Two small tubes travel beside a microplate, and a fixed capillary dips into them. This part holds them.

- Datum: the buffer tube's axis on the holder's floor; y runs along the plate's short side; mm.
- Buffer tube at y 0: 8 across, 25 long below its collar. Ladder tube at y 16: 6 across, 18 long. Collars are 2 wider than the tubes and 1.5 thick.
- Floor: a pocket 6 across and 5.5 deep under the buffer tube, and M3 threads at y −12.5 and 28.5.
- When the holder is fully raised, the capillary's tip is 7 above the floor and a fixed plate is 23 above it.
- Gloved fingers must lift each tube out.
- Room: x −9.5 to 14, y −20.5 to 36.5. A leaf spring that presses on the microplate stands in it from x 8.5 on, as far as y 2 and up to 12 above the floor.
- Load: 50 N pressed on a tube. Salt buffer, wiped daily.
- 300 a year.

Collar height settles the part. With the collars resting at 20 mm, the tubes end 21.5 mm up, 1.5 mm below the fixed plate. The buffer tube hangs 5 mm into its pocket, and the capillary's tip comes to 5 mm above the ladder tube's end.

The base is 14 × 52 mm and 12 mm high. Above it only a rib 4 mm wide carries the collars. As the rib is narrower than either tube, fingers reach 8 mm of both flanks.

The holes are 8.2 and 6.2 mm. They are drilled through the full block before the rib is cut, since a drill would wander in a 4 mm rib. The collar of a pressed buffer tube bears on about 7 mm², so 50 N gives 7 MPa.

Acetal stands that and the buffer, and it mills cleanly; 300 a year is too few for a mould. Two M3 cap screws sit in counterbores 5.5 mm deep.

The part in CadQuery (millimetres):

```python
"""Tube block."""

import cadquery as cq

CLEAR = {2.5: 2.9, 3: 3.4, 4: 4.5, 5: 5.5}
COUNTERBORE = 6.5
BUFFER_TUBE, LADDER_TUBE = (-78, 0), (-78, 16)  # from the plate's centre
TUBE_BLOCK = (14, 52, 20)
TUBE_SCREW_Y = (-12.5, 28.5)
TUBE_SUNK = 5.5
TUBE_BLOCK_Y = sum(TUBE_SCREW_Y) / 2
TUBE_RIB, TUBE_GRIP = (4, 30), 8  # the collars rest on a rib that is narrower than the tubes, so that fingers reach their flanks


def tube_block_body():
    h = TUBE_BLOCK[2]
    block = (
        cq.Workplane("XY")
        .center(0, TUBE_BLOCK_Y)
        .rect(*TUBE_BLOCK[:2])
        .extrude(h - TUBE_GRIP)
        .edges("|Z")
        .fillet(3)
    )
    rib = (
        cq.Workplane("XY")
        .center(0, TUBE_BLOCK_Y)
        .rect(*TUBE_RIB)
        .extrude(h)
        .edges("|Z")
        .fillet(1)
    )
    return block.union(rib)


h = TUBE_BLOCK[2]
result = (
    tube_block_body()
    .copyWorkplane(cq.Workplane("XY", origin=(0, 0, h)))
    .pushPoints([(0, BUFFER_TUBE[1])])
    .hole(8.2)  # 0.75 mL tube
    .pushPoints([(0, LADDER_TUBE[1])])
    .hole(6.2)  # 0.2 mL PCR tube
    .copyWorkplane(cq.Workplane("XY", origin=(0, 0, h - TUBE_GRIP)))
    .pushPoints([(0, y) for y in TUBE_SCREW_Y])
    .cboreHole(CLEAR[3], COUNTERBORE, TUBE_SUNK)  # For an M3 cap screw.
)
```
